- Holds the leads beside a round circuit board in a robot joint, so that the joint's twisting never pulls on plugs.
- Datum: board centre, on its plug side; X through the screw.
- Board: 70 mm across, 1.6 thick, with a 16 mm centre hole and an M2.5 screw at X 22.
- Through the hole runs a bundle 5.2 mm across, of four leads, which twists beyond the board. It must be held just above the hole.
- Three leads arrive along X over the board's edge: two of 2 mm at Y 6.3 and 8.3, and one of 2.8 mm at Y 10.7. Their undersides lie at or just below 14.4 mm above the board. They need a second hold there.
- Cable ties 2.5 mm wide are to hand.
- Board and guide pass together through a 72 mm bore.
- Two in each arm, 400 a year.

Two tie points at different heights, joined by an arm and a web, would need a mould with slides. Laser-sintered PA12 makes the shape without tooling at 400 a year, and is tough enough for tied leads.

A spigot of 15.5 mm drops into the board's hole. An arm 2.5 mm thick runs to the screw, which keeps the guide from turning or lifting. Its 8 mm bore lets the bundle through.

Beside the bundle stands a part-round stem, hollowed to fit it. Stem and leads together make a 7 mm round, so the tie pulls evenly.

Beyond the screw a web climbs to a tongue 7 mm wide and 2.4 thick. A 0.8 mm step in its top lets the thick lead lie level with the thin ones. The tongue ends at X 31.1, and its far corner is 33.4 mm from the centre, inside the board's edge. A nib at the end of stem and tongue keeps each tie from slipping off.

The model, in build123d:

```python
"""Large pitch guide."""

import math
from functools import cache
from build123d import *

RATIO, EFFICIENCY = 100, 0.7  # gear ratio, and the share of the motor's torque that gear, seals and bearings pass
LIP_PLAY = 0.25
LEAD_IN = 0.5
EDGE = 0.3
THREAD = {  # pitch, clearance hole, head diameter, key, length of thread in a blind hole
    2: (0.4, 2.4, 3.8, 1.5, 5), 2.5: (0.45, 2.9, 4.5, 2, 6), 3: (0.5, 3.4, 5.5, 2.5, 7), 4: (0.7, 4.5, 7, 3, 8), 5: (0.8, 5.5, 8.5, 4, 10), 6: (1, 6.6, 10, 5, 10)}
DRIVE_SIZES = {  # large, medium, small
    "name": ("Large", "Medium", "Small"),
    "gear_mean": (140, 64, 51), "peak": (204, 107, 70),  # N m that the gear bears on average and in starts and stops
    "motor_torque": (1.5, 0.8, 0.5), "watts": (470, 250, 160), "brake_torque": (1.5, 0.8, 0.4),
    "flange_d": (99, 88, 73), "flange_pc": (92, 81, 67), "bolt": (4, 4, 3), "flange_screw": (40, 35, 30), "ring_screw": (18, 16, 12),
    "housing_d": (84, 72, 60), "front": (5, 5, 4), "plate_bolt": (3, 3, 2.5), "plate_rim": (4, 4, 3), "plate_screw": (12, 12, 10),
    "stator_d": (72, 60, 50), "stator_bore": (51, 36, 30), "stack": (20, 14, 12), "end_turn": (3, 4, 4),
    "bearing": (6805, 6804, 6803), "journal": (25, 20, 17), "bearing_d": (37, 32, 26), "bearing_w": (7, 7, 5), "race_d": (28.8, 23.8, 19.9),
    "seal_d": (32, 26, 23), "seal_w": (4, 4, 3), "shoulder": (28, 23, 19.5), "tube_d": (17, 15, 12),
    "tube_bearing": (6704, 6703, 6702), "code_hub": (20, 17, 15), "tube_bearing_d": (27, 23, 21), "tube_seal_d": (23, 21, 18), "code_d": (28, 25, 23),
    "gear_size": (25, 20, 17), "gear_d": (85, 70, 60), "gear_pc": (75, 62, 54), "gear_bolt": (4, 3, 3), "gear_screw": (16, 14, 12),
    "gear_l": (34, 29, 26.5), "spline_w": (10, 7.5, 6.5), "cup_d": (62.5, 50, 42.5), "boss_h": (7, 6, 6),  # the full-length cup
    "roller_d": (79, 66, 56), "ring_bore": (66, 54, 45), "ring_h": (12, 10.5, 8), "static_kn": (20, 14, 7),  # it bears 790, 460 and 195 N m of tilt
    "hub_d": (41, 35, 28), "hub_pc": (32, 27, 21), "hub_bolt": (5, 4, 3), "pin_d": (4, 3, 2.5),
    "sensor_d": (83, 72, 60), "rim_pc": (71, 60, 49.5), "rim_bore": (59, 48, 38), "web_t": (1.4, 1, 1),  # 56 MPa of shear in the web at peak torque
    "brake_d": (58, 50, 42), "brake_w": (14, 14, 13), "brake_pc": (51, 43, 36), "brake_screw": (20, 20, 18),
    "board_d": (70, 70, 58), "board_hole": (16, 16, 12), "post_pc": (44, 44, 36),
    "stator_g": (295, 175, 115), "rotor_g": (195, 65, 40), "spline_g": (190, 110, 75), "flexspline_g": (100, 60, 40), "generator_g": (130, 70, 40),
    "outer_ring_g": (245, 200, 100), "inner_ring_g": (205, 145, 100), "brake_g": (200, 150, 100), "bridge_g": (1.2, 0.7, 0.4),
}
LEAD_ROOM = 2
SPIGOT = 2
SPRING_ROOM = 1.5
PLATE_LIP = 1.5
RIM_T = 8
HUB_T = 6
CAP_DEPTH = 8
CAP_FLOOR = 6
HEAD_SEAT = 1
BOARD_T = 1.6
BOARD_GAP = 3
BOARD_BOLT = 2.5
POST_START = 60
BOARD_TURN = 30


class Drive:
    """One size of drive, with the levels along its axis."""

    def __init__(self, column):
        self.__dict__.update({key: row[column] for key, row in DRIVE_SIZES.items()})
        self.rated = round(self.motor_torque * RATIO * EFFICIENCY)
        self.bearing_z = self.front - self.seal_w - 0.5
        self.wall_z = self.bearing_z - self.bearing_w
        self.stack_z = self.wall_z - 0.5 - self.end_turn
        self.plate_z = self.stack_z - self.stack - self.end_turn - LEAD_ROOM
        self.rear_z = self.plate_z - SPIGOT
        self.brake_z = self.plate_z - self.bearing_w - SPRING_ROOM - PLATE_LIP
        self.encoder_z = self.brake_z - self.brake_w
        self.shaft_z = self.encoder_z - 3.5
        self.head_z = self.encoder_z - CAP_DEPTH - HEAD_SEAT
        self.cap_z = self.encoder_z - CAP_DEPTH - CAP_FLOOR
        self.set_z = self.encoder_z - CAP_DEPTH
        self.board_z = self.cap_z - BOARD_GAP
        self.groove_z = self.wall_z - 2
        self.rim_z = self.rear_z - self.plate_rim
        self.spline_z = self.front + self.spline_w
        self.gear_thread = self.gear_screw - self.spline_w + 1.5
        self.ring_z = self.spline_z + self.gear_bolt + 0.5 + SPIGOT
        self.flange_z = self.ring_z + self.ring_h
        self.cup_z = self.front + self.gear_l
        self.output_z = self.cup_z + RIM_T
        self.plate_pc = (self.housing_d + self.stator_d) / 2
        self.boss_d = self.brake_d + 2
        self.head_d = self.code_d + 9
        self.pilot_d = self.rim_bore + 4
        self.shaft_bore = self.tube_d + 1
        self.generator_bore = self.journal - 1.5
        self.flats = self.journal - 1.5
        self.encoder_bore = self.journal - 2
        self.tube_l = self.cup_z + HUB_T - 1 - self.cap_z


LARGE, MEDIUM, SMALL = (Drive(column) for column in range(3))
PLUGS = {"power in": (22.5, 222), "power out": (22.5, 185), "bus in": (16.3, 303), "bus out": (18.3, 357),
         "motor": (22, 90), "brake": (23.5, 122), "encoder": (24, 250.5), "sensor": (23.5, 55)}
TRUNK_WIRE = 2
TRUNK_LEAD = 2.8
BUS_ARCH = 15
BUNDLE_D = 5.2
GUIDE_BORE = 8
GUIDE_FLANGE = 1.5
GUIDE_ARM = (3.6, 2.5)
GUIDE_H = 6.5
STEM_D = 7
TONGUE = (7, 2.4)
TONGUE_LANES, TONGUE_OUT = {"red": 0.4, "black": 2.4, "violet": -2}, 2.6  # across the tongue; its root beyond the guide's screw
TIE_W = 2.5
TIE_Z = 2.7
BUSH_LIP = 1


def polar(radius, angle, z=0):
    return Vector(radius * math.cos(math.radians(angle)), radius * math.sin(math.radians(angle)), z)


def broken(points):
    """An outline of (radius, z), in which a third figure chamfers that corner."""
    out = []
    for k, (r, z, *size) in enumerate(points):
        for other in (points[k - 1], points[(k + 1) % len(points)]) if size else ():
            share = size[0] / math.dist(other[:2], (r, z))
            out.append((r + (other[0] - r) * share, z + (other[1] - z) * share))
        out += [] if size else [(r, z)]
    return out


def profile(points):
    """A half section, to revolve about Z."""
    return Face(Wire.make_polygon([(r, 0, z) for r, z in broken(points)]))


def plug_at(d, name):
    radius, angle = PLUGS[name]
    at = polar(radius * d.board_d / SMALL.board_d, angle)
    return at.X, at.Y, angle - 90


def tongue_plane(d):
    """The root of the lead guide's tongue, in line with the trunk lead's plug. X is up from its face, and Z runs out along the leads."""
    plug = drive_pin(d, "bus in").rotate(Axis.Z, POST_START)
    return Plane((d.post_pc / 2 + TONGUE_OUT, plug.Y + TONGUE_LANES["violet"], BUS_ARCH + TRUNK_LEAD / 2 - TRUNK_WIRE), x_dir=(0, 0, 1), z_dir=(1, 0, 0))


@cache
def lead_guide(d, tongue):
    """Sits in the board's hole, and a board screw holds its arm. The leads are tied to its stem just above that hole,
    and, where a tongue is asked for, to that too. It stays inside the board's edge, and so passes any bore that the board passes. A nib keeps each tie on."""
    bore, spigot, flange, (arm_w, arm_t) = GUIDE_BORE / 2, d.board_hole / 2 - LIP_PLAY, d.board_hole / 2 + BUSH_LIP, GUIDE_ARM
    root, (wide, thick), nib_z = tongue_plane(d), TONGUE, TIE_Z + TIE_W + 0.2
    nib = 1.6, 3, GUIDE_H - nib_z
    with BuildPart() as part:
        revolve(profile([(bore, -BOARD_T, LEAD_IN), (spigot, -BOARD_T, EDGE), (spigot, 0), (flange, 0), (flange, GUIDE_FLANGE, EDGE), (bore, GUIDE_FLANGE, LEAD_IN)]), Axis.Z)
        with BuildSketch():
            with Locations((bore, 0)):
                Rectangle((root.origin.X + thick if tongue else d.post_pc / 2) - bore, arm_w, align=(Align.MIN, Align.CENTER))
            with Locations((d.post_pc / 2, 0)):
                Circle(THREAD[BOARD_BOLT][2] / 2 + 0.5)
                Circle(THREAD[BOARD_BOLT][1] / 2, mode=Mode.SUBTRACT)
        extrude(amount=arm_t)
        for diameter, x, z0, z1 in ((GUIDE_BORE + 1.5, 0, -BOARD_T, GUIDE_FLANGE), (STEM_D, (STEM_D - BUNDLE_D) / 2, GUIDE_FLANGE, GUIDE_H)):  # the stem's foot, and the stem
            with BuildSketch(Plane.XY.offset(z0)):
                with Locations((x, 0)):
                    Circle(diameter / 2)
                Circle(BUNDLE_D / 2, mode=Mode.SUBTRACT)
                split(bisect_by=Plane.YZ.offset(1))
            extrude(amount=z1 - z0)
        with Locations((STEM_D - BUNDLE_D / 2, 0, nib_z)):
            Box(*nib, align=(Align.CENTER, Align.CENTER, Align.MIN))
        if tongue:
            _, aside, top = root.origin
            with BuildSketch(root):  # the web that carries it
                Polygon((arm_t - top, aside - arm_w / 2), (-thick, -wide / 2), (-thick / 2, -wide / 2), (-thick / 2, aside + arm_w / 2), (arm_t - top, aside + arm_w / 2), align=None)
            extrude(amount=thick, dir=root.z_dir)
            with BuildSketch(root):
                RectangleRounded(thick, wide, 1, align=(Align.MAX, Align.CENTER))
                with Locations((TRUNK_WIRE - TRUNK_LEAD, TONGUE_LANES["violet"] + TRUNK_LEAD / 2)):  # a step for the thick lead
                    Rectangle(thick, wide, align=(Align.MIN, Align.MAX), mode=Mode.SUBTRACT)
            extrude(amount=GUIDE_H)
            with Locations(root.location * Pos(-thick, 0, nib_z)):
                Box(*nib, align=(Align.CENTER, Align.CENTER, Align.MIN))
    return part.part


def pin_at(plug, shift=0.0):
    x, y, turn = plug
    return Vector(x, y) + polar(shift, turn)


def drive_pin(d, name, shift=0.0):
    return pin_at(plug_at(d, name), shift).rotate(Axis.Z, BOARD_TURN)


result = lead_guide(LARGE, True)
```
